A sealed lithium pack for an underwater scooter needs its top. It must keep out the sea at 0.4 MPa for good, carry both contacts, and let gas out if a cell fails.

Datum: x from the middle plane, y aft, z up. The ABS case is 59.6 mm wide from y −30.9 to 116.6, with 4.5 mm corners and a rim 1.8 mm wide at z 116.4. A 3 mm aluminium plate lies inside the rim, flush with it. The plate's corners are cut off by 6 mm, and it has a slot 9.2 × 21.2 mm at the contacts and a 7 mm hole at the valve.

The contact sockets, 5.5 × 16 mm for 4 mm pins that reach down to z 110.4, stand at x ±6, y 106. They enter two bores of 10.1 mm in the scooter, whose mouths are at z 118.7 and ends at z 126.6. Each bore takes a 7.5 × 1.5 mm O-ring. Under the lid, the sockets are soldered to an upright protection board, 50 mm wide and 38 mm high, with its front face at y 108.75 and its top edge at z 109.9. The relief valve is an 8 mm umbrella at x 19.5, y 106. Each contact carries 42 A. 30,000 a year.

The case is ABS, so an ABS lid can be welded to it by ultrasound, with no gasket to age. Over most of its area the 2 mm top lies on the aluminium plate, which takes the pressure. Four lips drop into the plate's cut corners and centre the lid for welding. The melt runs down inside the rim, in the gap round the plate. The model shows the lid as it is moulded: a ridge 0.6 mm wide and 0.4 mm high runs along the middle of the 1.8 mm weld face, for the ultrasound to melt. Its tip is 0.1 mm wide. A flat face would spread the same power over 18 times that width, melt unevenly and could leak. In welding the lid sinks by the ridge's 0.4 mm, to the heights given here.

Each contact has a plug of its own, 9.9 mm across and 6.2 mm high, so water left in one bore cannot join plus and minus. The O-ring's groove is 7.7 mm across. It leaves 1.2 mm for the 1.5 mm cord, a squeeze of 20%.

Sleeves under the plugs pass the plate's slot and hold the sockets in line. The sockets end 5.2 mm below the plugs' tips, so a key or coin cannot short them. The valve sits in a recess 0.8 mm deep, where the sea presses it shut.

The model, in CadQuery:

```python
"""Battery lid. As moulded: ultrasound has yet to melt its energy director."""

import math
import cadquery as cq

LEAN = math.tan(math.radians(0.75))  # draft on ribs, bosses and bores
PACK_HALF, PACK_Y, PACK_Z, PACK_WALL, PACK_CORNER = 29.8, (-30.9, 116.6), (67.5, 118.4), 2.8, 4.5
FLOOR_THICK = 2.4
LID_THICK = 2
LEDGE = 1
BACKING_CUT = 6
PACK_FLOOR, PACK_RIM = PACK_Z[0] + FLOOR_THICK, PACK_Z[1] - LID_THICK
DIRECTOR, DIRECTOR_WIDE = 0.4, 0.6  # ultrasound melts this ridge under the lid's edge; its melt runs into the gap round the plate
CELL_THICK = 13
PAD_THICK = 1.5  # soft foam on each cell: cells that grow by 8% squeeze it to a third
CELLS_Z = [PACK_FLOOR + CELL_THICK / 2 + k * (CELL_THICK + PAD_THICK) for k in range(3)]
VALVE, VALVE_D, VALVE_STEM, VALVE_DEEP = (19.5, 106), 8, 2.2, 0.8  # gas from a cell lifts this umbrella valve; the sea presses it shut
PLUG_Y = 106
PLUG_D = 9.9
PLUG_TOP = 124.6
CONTACT_X = 6
GROOVE_D = 7.7
GROOVE_Z = (121.4, 123.5)
PIN_D = 4
SOCKET_D = 5.5
SOCKET_TOP, SLEEVE_D = 119.4, 8.8  # the sockets lie sunk; they are bonded in two sleeves of the lid first, which then carry the board
GUARD_BOARD = (50, 38)
GUARD_BOARD_Z = CELLS_Z[1]
SLEEVE_Z = GUARD_BOARD_Z + GUARD_BOARD[1] / 2

PACK_LONG, PACK_MID = PACK_Y[1] - PACK_Y[0], (PACK_Y[0] + PACK_Y[1]) / 2


def pack_outline(z, inset=0.0):
    """The pack's rounded outline at height z, moved inward by inset."""
    return (
        cq.Workplane("XY", origin=(0, PACK_MID, z))
        .rect(2 * (PACK_HALF - PACK_CORNER), PACK_LONG - 2 * PACK_CORNER)
        .offset2D(PACK_CORNER - inset)
        .val()
    )


def drafted(start, end, inset=0.0, lean=LEAN):
    """A prism over the pack's outline that narrows from start to end by its draft."""
    wires = [pack_outline(z, inset + lean * abs(z - start)) for z in (start, end)]
    return cq.Workplane(obj=cq.Solid.makeLoft(wires, True))


def post(x, y, root, tip, d, lean=LEAN):
    """An upright boss or core pin, d across at its tip."""
    long, base, way = abs(tip - root), cq.Vector(x, y, root), cq.Vector(0, 0, math.copysign(1, tip - root))
    if lean:
        return cq.Solid.makeCone(d / 2 + lean * long, d / 2, long, base, way)
    return cq.Solid.makeCylinder(d / 2, long, base, way)


def backing(grow):
    """Its corners are cut off for the lid's four lips."""
    inset = PACK_WALL - LEDGE + 0.2 - grow
    return (
        cq.Workplane("XY", origin=(0, PACK_MID, PACK_RIM - 3))
        .rect(2 * (PACK_HALF - inset), PACK_LONG - 2 * inset)
        .extrude(4)
        .edges("|Z")
        .chamfer(BACKING_CUT + grow * (2 - math.sqrt(2)))
        .edges("|Z")
        .fillet(2 + grow)
    )


def lid_body():
    r, (low, high) = PLUG_D / 2, GROOVE_Z
    contacts = [(-CONTACT_X, PLUG_Y), (CONTACT_X, PLUG_Y)]
    lips = drafted(PACK_RIM, PACK_RIM - 2, PACK_WALL - LEDGE + 0.1, 3 * LEAN).cut(backing(0.9))
    lid = drafted(PACK_RIM, PACK_Z[1]).union(lips)

    # the plugs, each with its O-ring's groove
    profile = [
        (0, PACK_Z[1]),
        (r + 0.03, PACK_Z[1]),
        (r, low),
        (GROOVE_D / 2, low),
        (GROOVE_D / 2, high),
        (r, high),
        (r - 0.02, PLUG_TOP - 0.4),
        (r - 0.4, PLUG_TOP),
        (0, PLUG_TOP),
    ]
    plug = cq.Workplane("XZ").polyline(profile).close().revolve(360, (0, 0, 0), (0, 1, 0))
    for x, y in contacts:
        lid = lid.union(plug.translate((x, y, 0))).union(post(x, y, PACK_RIM, SLEEVE_Z, SLEEVE_D - 0.1))
    for x, y in contacts:
        lid = (
            lid.cut(post(x, y, SLEEVE_Z - 1, SOCKET_TOP, SOCKET_D + 0.05, LEAN * 2 / 3))
            .cut(post(x, y, SOCKET_TOP - 1, PLUG_TOP, PIN_D + 0.4, 0))
            .cut(post(x, y, PLUG_TOP, PLUG_TOP - 0.7, PIN_D + 0.4, 1))
            .cut(post(x, y, SLEEVE_Z, SLEEVE_Z + 0.5, SOCKET_D, 1))
        )

    vent = VALVE_D / 2 - 1.3
    return (
        lid.copyWorkplane(cq.Workplane("XY", origin=(0, 0, PACK_Z[1])))
        .pushPoints([VALVE])
        .cboreHole(VALVE_STEM, VALVE_D + 1.6, VALVE_DEEP, LID_THICK + 1)
        .pushPoints([(VALVE[0] - vent, VALVE[1]), (VALVE[0] + vent, VALVE[1])])
        .hole(1.2, LID_THICK + 1)
    )


middle = (PACK_WALL - LEDGE) / 2  # of the weld face, where the energy director runs; its tip is 0.1 wide
outer, inner = (
    drafted(PACK_RIM, PACK_RIM - DIRECTOR, middle + way * DIRECTOR_WIDE / 2, -way * (DIRECTOR_WIDE / 2 - 0.05) / DIRECTOR)
    for way in (-1, 1)
)

result = lid_body().union(outer.cut(inner))
```
